A sample drawer on a laboratory cabinet needs its visible front, including somewhere to pull. The user wears gloves and may pull with 40 N; the drawer runs straight out.

Measure heights from the bench, widths from the centre line and depths forward of the seam plane, in mm. Behind the front is a steel plate with its face 8.2 forward, from height 110 to 262. Four 3.5 mm tapping screws come through it from behind to hold the front: two at height 256, 110 out, and two at height 152, 230 out. A sill lies below with its top edge at 104. A door sits above with its lower edge at 268, out to 189 each side. From 192 out the cabinet's cheeks continue, their lower edges falling to 251 at 258 out. The cabinet's flanks slope from 232 out at height 106 to 258 at 249, and the front should follow them.

Expect splashed buffer and ethanol wipes. Build rate is 1,500 a year.

A pull of 40 N and a wipe-clean face suit a thin shell, so this is ABS V0, vacuum formed over one tool and routed. The wall is 3 mm, with 2 degrees of draft and 7 mm edges on the main levels.

The outline runs from 106 to 266 high and follows the flanks, which leaves about 2 mm to sill, door and cheeks at the seam. Draft on both sides opens the gap further forward, to about 4 at the sill and 6 between handle and door. The faces are crowned both ways from a peak on the centre line at height 430, above this part, so each stands lower here than its level in the program. The general face, level 48, stands about 41 forward on the centre line just below the handle's hollow, and 21 at the lower corners. In the middle, from height 206 up, a handle of level 70 rises to 67 with an arched lower edge; pads of level 65 flank it, about 60 forward beside the handle's top and 50 at their outer lower corners.

A vacuum-formed handle has no back, so I use its hollow: a 90 x 22 opening is routed in its underside, 35 to 57 forward. Gloved fingers go up into it. For them to get there, the face below is hollowed to 32 forward, with sloping sides that release from the tool. The rim is trimmed 6 forward of the seam. Four ABS blocks, separate parts bonded inside the top and side walls, sit against the plate and take its screws.

CAD program (FreeCAD, mm):

```python
"""Drawer front, drawn lying on its back: x across from the centre line, y the height above the bench, z forward of the seam."""

import math

import FreeCAD as App
import Part
from FreeCAD import Vector

WALL = 3
DRAFT = 2
RIM = 6
CROWN_ACROSS, CROWN_UP, CROWN_AT = 1500, 5000, 430  # every face is crowned both ways
BODY = 48
DOOR = 65
SPINE = 70
EDGE = 7
CORNER = 12
SHUT = 2  # gap round door and drawer
DOOR_LOW = 268
DRAWER_LOW = 106
(DOOR_HALF, DOOR_WAIST, DOOR_R), (SPINE_HALF, SPINE_WAIST, SPINE_R) = (196, 380, 950), (79, 390, 3500)  # bowed edges: half width, where, radius
DRAWER_HIGH = DOOR_LOW - SHUT
FLANK = (222, 50), (290, 430)  # the lower side wall
HANDLE_WINDOW = (90, 22, 46)
SCOOP, SCOOP_AT, SCOOP_TILT, SCOOP_FLOOR = (44, 70), (0, 160, 42), -14, 32  # the hollow under the drawer's handle: half width and length


def door_x(z):
    return DOOR_HALF - DOOR_R + math.sqrt(DOOR_R**2 - (z - DOOR_WAIST) ** 2)


def spine_x(z):
    return SPINE_HALF - SPINE_R + math.sqrt(SPINE_R**2 - (z - SPINE_WAIST) ** 2)


def flank_x(z, line=FLANK):
    (x0, z0), (x1, z1) = line
    return x0 + (x1 - x0) * (z - z0) / (z1 - z0)


def curve(edge, z0, z1, r0=CORNER, r1=CORNER, off=0):
    return [(edge(z0) + off, z0, r0), (edge((z0 + z1) / 2) + off, (z0 + z1) / 2), (edge(z1) + off, z1, r1)]


def hand(points, side):
    return [(side * p[0], *p[1:]) for p in points]


def both(half):
    return half + hand(half, -1)[::-1]


def inside(side, p):
    """How far a point lies inside a side of an outline, and the way in from there."""
    a, b, middle = side
    way = Vector(a.y - b.y, b.x - a.x, 0).normalize()
    if middle is None:
        return (p - a).dot(way), way
    circle = Part.Circle(a, middle, b)
    centre = circle.Center
    sign = 1 if (centre - a).dot(way) > 0 else -1
    return sign * (circle.Radius - (p - centre).Length), (centre - p).normalize() * sign


def outline(points, grow=0):
    """A wire through corners (x, y, radius), counterclockwise; a point without a radius is the middle of an arc."""
    ring = points + points[:2]
    sides, radii = [], []
    for k, p in enumerate(points):
        if len(p) == 3:
            bowed = len(ring[k + 1]) == 2
            end = ring[k + 2] if bowed else ring[k + 1]
            middle = Vector(*ring[k + 1], 0) if bowed else None
            sides.append((Vector(p[0], p[1], 0), Vector(end[0], end[1], 0), middle))
            radii.append(p[2])

    # the centre of each rounding lies its radius inside both sides
    rounds = []
    for k, r in enumerate(radii):
        centre = Vector(sides[k][0])
        for _ in range(12):
            d0, n0 = inside(sides[k - 1], centre)
            d1, n1 = inside(sides[k], centre)
            e0, e1 = r - d0, r - d1
            det = n0.x * n1.y - n0.y * n1.x
            centre = centre + Vector((e0 * n1.y - e1 * n0.y) / det, (n0.x * e1 - n1.x * e0) / det, 0)
        size = r + grow
        rounds.append((centre - n0 * size, centre - (n0 + n1).normalize() * size, centre - n1 * size))

    edges = []
    for k, side in enumerate(sides):
        start, end = rounds[k][2], rounds[(k + 1) % len(rounds)][0]
        edges.append(Part.Arc(*rounds[k]).toShape())
        if side[2] is None:
            edges.append(Part.LineSegment(start, end).toShape())
        else:
            middle = side[2] - inside(side, side[2])[1] * grow
            edges.append(Part.Arc(start, middle, end).toShape())
    return Part.Wire(edges)


DRAWER_OUTLINE = both([(flank_x(DRAWER_LOW), DRAWER_LOW, CORNER), (flank_x(249), 249, CORNER), (door_x(DRAWER_HIGH) + 3, DRAWER_HIGH, 40)])
HANDLE_LOW, PAD_LOW = 206, 158
DRAWER_LEVELS = [(DRAWER_OUTLINE, BODY, EDGE), (both(curve(spine_x, HANDLE_LOW, DRAWER_HIGH, 15)) + [(0, HANDLE_LOW + 7)], SPINE, EDGE),
                 ([(58, PAD_LOW, 22), *curve(door_x, PAD_LOW, DRAWER_HIGH, 26, off=-1), (58, DRAWER_HIGH, CORNER)], DOOR, EDGE, True)]
HANDLE_OPENING = Part.makeBox(HANDLE_WINDOW[0], 16, HANDLE_WINDOW[1],
                              Vector(-HANDLE_WINDOW[0] / 2, HANDLE_LOW, HANDLE_WINDOW[2] - HANDLE_WINDOW[1] / 2))
HANDLE_CUT = HANDLE_OPENING.makeFillet(5, [e for e in HANDLE_OPENING.Edges if e.BoundBox.YLength > 15])


def swept(section, height):
    """A section swept up the product along the crown."""
    centre, axis = Vector(0, CROWN_AT, height - CROWN_UP), Vector(1, 0, 0)
    return section.rotated(centre, axis, -8).revolve(centre, axis, 16)


def level(points, height, edge, inset):
    """One raised level of a cover: drafted, crowned and rounded. An inset of WALL gives its inside."""
    radius, reach = CROWN_ACROSS - inset, 400
    shoulder = height - CROWN_ACROSS + math.sqrt(radius**2 - reach**2)
    top = height + 1
    low = outline(points, -inset)
    high = outline(points, -inset - top * math.tan(math.radians(DRAFT))).translated(Vector(0, 0, top))
    body = Part.makeLoft([low, high], True, True)

    corners = [Vector(x, CROWN_AT, z) for x, z in ((-reach, shoulder), (-reach, -99), (reach, -99), (reach, shoulder))]
    crown = Part.Arc(corners[-1], Vector(0, CROWN_AT, height - inset), corners[0]).toShape()
    section = Part.Face(Part.Wire([crown] + Part.makePolygon(corners).Edges))
    body = body.common(swept(section, height))

    rims = [e for f in body.Faces if isinstance(f.Surface, Part.Toroid) for e in f.Edges]
    return body.makeFillet(edge - inset, rims)


def relief(levels, inset):
    parts = []
    for points, height, edge, *paired in levels:
        one = level(points, height, edge, inset)
        parts.append(one)
        if paired:
            parts.append(one.mirror(Vector(0, 0, 0), Vector(1, 0, 0)))
    return parts[0].multiFuse(parts[1:]).removeSplitter()


def drawer_form(inset):
    ends = []
    for grow, z in ((0.41 * inset, -inset), (0.41 * inset + 20, 20 - inset)):
        x, y0, y1 = SCOOP[0] + grow, -8 - grow, SCOOP[1] + grow
        ends.append(Part.makePolygon([Vector(-x, y0, z), Vector(x, y0, z), Vector(x, y1, z), Vector(-x, y1, z), Vector(-x, y0, z)]))
    scoop = Part.makeLoft(ends, True, True)
    scoop.Placement = App.Placement(Vector(*SCOOP_AT), App.Rotation(Vector(1, 0, 0), SCOOP_TILT))
    scoop = scoop.common(Part.makeBox(400, 400, 100, Vector(-200, 0, SCOOP_FLOOR - inset)))

    body = level(*DRAWER_LEVELS[0], inset).cut(scoop)
    body = body.fuse(relief(DRAWER_LEVELS[1:], inset)).removeSplitter()

    # round the foot of the handle, where it stands on the scoop's floor
    flats = [f for f in body.Faces if isinstance(f.Surface, Part.Plane) and abs(f.Surface.Axis.z) > 0.99999]
    floor = max(flats, key=lambda f: f.CenterOfMass.z)
    foot = max(floor.Edges, key=lambda e: e.CenterOfMass.y)
    return body.makeFillet(2.5 + inset, [foot])


skin = drawer_form(0).cut(drawer_form(WALL))
skin = skin.cut(Part.makeBox(800, 400, RIM + 50, Vector(-400, 0, -50)))
skin = skin.cut(HANDLE_CUT)

result = skin.removeSplitter()
Part.show(result)
```
